On the brow of a small robot's helmet, a hood carries the camera and tilts with it. Ten a year. Datum: the tilt axis, along x; y back, z up; mm.

- It turns between two fork plates 36 apart, 65° up and 30° down from rest. The helmet's opening leaves a radius of 27 round the axis.
- Over that travel the camera must see from the horizon to straight down.
- Camera: board 26 x 13, lens 12 in diameter that ends 15 in front of the board, two holes 21 apart for 2.2 tapping screws.
- The tilt motor rides inside: 26 long in x, centred, 12 thick, reaching 6 to one side of the axis and 17 to the other. Its 12 horn faces +x. The -x end has two M2 threads, 12 along from the axis and 3 to either side, and a 7 sleeve on the axis that runs out to a bearing in the fork. The bearing's outer ring, 8 in diameter, stays with the fork and stands 0.4 in from its plate.
- Leads leave to the rear.
- It meets the floor in forward falls; the motor stalls at 0.5 N m.

With 30° of travel downward, the camera has to look 60° down at rest to reach vertical; 65° upward then brings it to 5° above the horizon. That fixes the lens at the front, with the hood open below it. The motor's tail goes up and back at 45°, behind the camera.

A closed shape with posts and a motor seat inside suits powder printing in PA12, which needs no supports in the cavity and is tough enough for falls. The walls are 1.6 mm, but the sunk panel above the lens thins the front one to 0.9 mm. The hood is 35 mm wide, so it clears each fork plate by 0.5 mm, and its round back has a 25 mm radius, so it can run into the helmet as it looks up.

On the -x side the wall thickens to 4.5 mm as the motor's seat, with two countersunk screws. The sleeve's hole there is 9 mm, which clears the bearing's 8 mm outer ring by 0.5 mm all round. A hole of 7.5 mm would pass the sleeve, but its rim would lie in front of that ring and clear it by only 0.1 mm, so a printed face might rub as the hood turns. On the other side a slot, open downward, lets the horn in. Two 5 mm posts take the camera's screws. Shallow screw-head shapes mark the sides.

The part in CadQuery (millimetres):

```python
"""Hood. Drawn about its pivot. It is open below for the lens and the servo, and its round back runs into the crown as it looks up."""

import math
import cadquery as cq

X = cq.Vector(1, 0, 0)
WALL = 1.6  # printed shells
M2_CLEAR = 2.2
M2_SINK = 4.5
PILOT = 1.7
MICRO_W = 12.0
MICRO_H = 26.0
MICRO_TAIL = 17.0
MICRO_HORN_D = 12.0
MICRO_HOLES = [(12.0, -3.0), (12.0, 3.0)]
MICRO_RAKE = 45.0
IDLER_OD = 8.0  # outer ring of the fork's bearing
HOOD_HEADS = [(-13.0, 2.0), (-11.0, -5.0), (-18.0, -6.0)]
HOOD_HALF, HOOD_R, HOOD_END = 17.5, 25.0, 24.0  # its round back ends so many degrees above the pivot
CAMERA_AT, CAMERA_DIP, CAMERA_HOLES = cq.Vector(0, -13, 5), 60.0, 21.0  # with the tilt, it looks from 5 degrees above the horizon to straight down


def profile(plane, corners):
    """An outline on the plane through corners (u, v) or (u, v, radius)."""
    points, ends = [cq.Vector(*c[:2]) for c in corners], []
    for k, (corner, at) in enumerate(zip(corners, points)):
        back, on = (points[k - 1] - at).normalized(), (points[(k + 1) % len(points)] - at).normalized()
        radius, half = corner[2] if len(corner) > 2 else 0, math.acos(back.dot(on)) / 2
        reach = radius / math.tan(half)
        ends.append((at + back * reach, at + (back + on).normalized() * (radius / math.sin(half) - radius), at + on * reach))
    return closed(plane, ends)


def eyed(plane, eyes):
    """An outline that runs anticlockwise round circles (u, v, radius); a negative radius is a hollow, 0 a corner."""
    normals = []
    for a, b in zip(eyes, eyes[1:] + eyes[:1]):
        turn = math.atan2(b[1] - a[1], b[0] - a[0]) - math.acos((a[2] - b[2]) / math.dist(a[:2], b[:2]))
        normals.append(cq.Vector(math.cos(turn), math.sin(turn)))
    ends = []
    for k, (u, v, radius) in enumerate(eyes):
        first, last = normals[k - 1], normals[k]
        middle = cq.Vector(first.y - last.y, last.x - first.x).normalized() * -math.copysign(1, radius) if radius else first
        ends.append([cq.Vector(u, v) + way * radius for way in (first, middle, last)])
    return closed(plane, ends)


def closed(plane, ends):
    """Joins arcs (start, middle, end) by straight lines."""
    at = ends[0][0]
    outline = cq.Workplane(plane).moveTo(at.x, at.y)
    for start, middle, end in ends:
        if (start - at).Length > 1e-6:
            outline = outline.lineTo(start.x, start.y)
        if (end - start).Length > 1e-6:
            outline = outline.threePointArc(middle, end)
        at = end
    return outline.close()


def oblong(plane, us, vs, radius=0):
    return profile(plane, [(us[0], vs[0], radius), (us[1], vs[0], radius), (us[1], vs[1], radius), (us[0], vs[1], radius)])


def bore(part, spots, outward, diameter, depth, sink=0):
    """Holes into the part, from spots on a face that looks outward; sink is a 90 degree countersink's width."""
    for spot in spots:
        face = part.copyWorkplane(cq.Workplane(cq.Plane(spot, normal=outward)))
        part = face.cskHole(diameter, sink, 90, depth) if sink else face.hole(diameter, depth)
    return part


def about(size, middle=0):
    return middle - size / 2, middle + size / 2


def at_x(x):
    """The y-z plane at x; it is extruded toward +x."""
    return cq.Plane.named("YZ", (x, 0, 0))


def at_y(y):
    """The x-z plane at y; it is extruded toward the front."""
    return cq.Plane.named("XZ", (0, y, 0))


MICRO_WAY = cq.Vector(0, math.cos(math.radians(MICRO_RAKE)), math.sin(math.radians(MICRO_RAKE)))  # the tilt servo's tail, in the hood
MICRO_SCREWS = [MICRO_WAY * u + X.cross(MICRO_WAY) * v - X * HOOD_HALF for u, v in MICRO_HOLES]
CAMERA_WAY = cq.Vector(0, -math.cos(math.radians(CAMERA_DIP)), -math.sin(math.radians(CAMERA_DIP)))
CAMERA_SCREWS = [CAMERA_AT + X * (way * CAMERA_HOLES / 2) for way in (1, -1)]

end_y, end_z = HOOD_R * math.cos(math.radians(HOOD_END)), HOOD_R * math.sin(math.radians(HOOD_END))
outside = (
    eyed(at_x(-HOOD_HALF), [(0, 0, HOOD_R), (-8.5, 22, 3), (-20.5, 8.5, 4), (-23, -3, 2), (-17.5, -24, 2)])
    .extrude(2 * HOOD_HALF)
    .intersect(
        profile(at_x(-HOOD_HALF), [(-40, 40), (-40, 13), (-18, -12, 2), (0, -7, 4), (12, -5, 6), (end_y, end_z), (40, end_z), (40, 40)])
        .extrude(2 * HOOD_HALF)
    )
    .faces("|X")
    .edges()
    .fillet(1.2)
)

seats = [spot - CAMERA_WAY * 2 for spot in CAMERA_SCREWS]
inner = HOOD_HALF - WALL
room = (
    eyed(at_x(-inner), [(0, 0, HOOD_R - WALL), (-8.5, 22, 3 - WALL), (-20.5, 8.5, 4 - WALL), (-23, -3, 2 - WALL), (-20, -24, 2)])
    .extrude(2 * inner)
    .union(oblong(at_x(-inner), (-30, 0), (-20, -4)).extrude(2 * inner))
)
for seat in seats:  # the camera's two posts
    room = room.cut(cq.Workplane(cq.Plane(seat, normal=-CAMERA_WAY)).circle(2.5).extrude(25))

part = (
    outside.cut(room)
    .cut(oblong(at_y(-24.3), about(26), (-10, 3), 3).extrude(10))  # sunk panel and notch above the lens
    .cut(oblong(at_y(-20), about(14), (-10, -0.5), 2).extrude(10))
    .union(
        oblong(cq.Plane(X * (-MICRO_H / 2), MICRO_WAY, X), (-MICRO_W / 2, MICRO_TAIL), about(MICRO_W), 3)
        .extrude(MICRO_H / 2 - HOOD_HALF + 1)
    )  # seat of the servo
    .cut(eyed(at_x(0), [(0, 0, MICRO_HORN_D / 2 + 0.5), (0, -20, MICRO_HORN_D / 2 + 0.5)]).extrude(HOOD_HALF))
)
part = bore(part, [X * -HOOD_HALF], -X, IDLER_OD + 1, 5)  # passes the sleeve, and clears the bearing's fixed outer ring
part = bore(part, MICRO_SCREWS, -X, M2_CLEAR, 5, M2_SINK)
part = bore(part, seats, CAMERA_WAY, PILOT, 6.5)
part = part.cut(oblong(at_y(HOOD_R + 1), about(20), (0, end_z + 4.5), 2).extrude(10))  # the leads pass under its back when it looks up
for x in (-14.4, -10, 10, 14.4):  # notches along the lip
    part = part.cut(oblong(at_y(-20), about(2, x), (-10, -2.6), 0.6).extrude(10))

heads = cq.Sketch().push(HOOD_HEADS).circle(2.3).circle(1.6, mode="s").rect(2, 0.6).rect(0.6, 2)
for way in (1, -1):  # sunk screw heads; the frame that they hold is printed in one with the hood
    part = part.cut(cq.Workplane(at_x(way * HOOD_HALF)).placeSketch(heads).extrude(-way * 0.6))

result = part
```
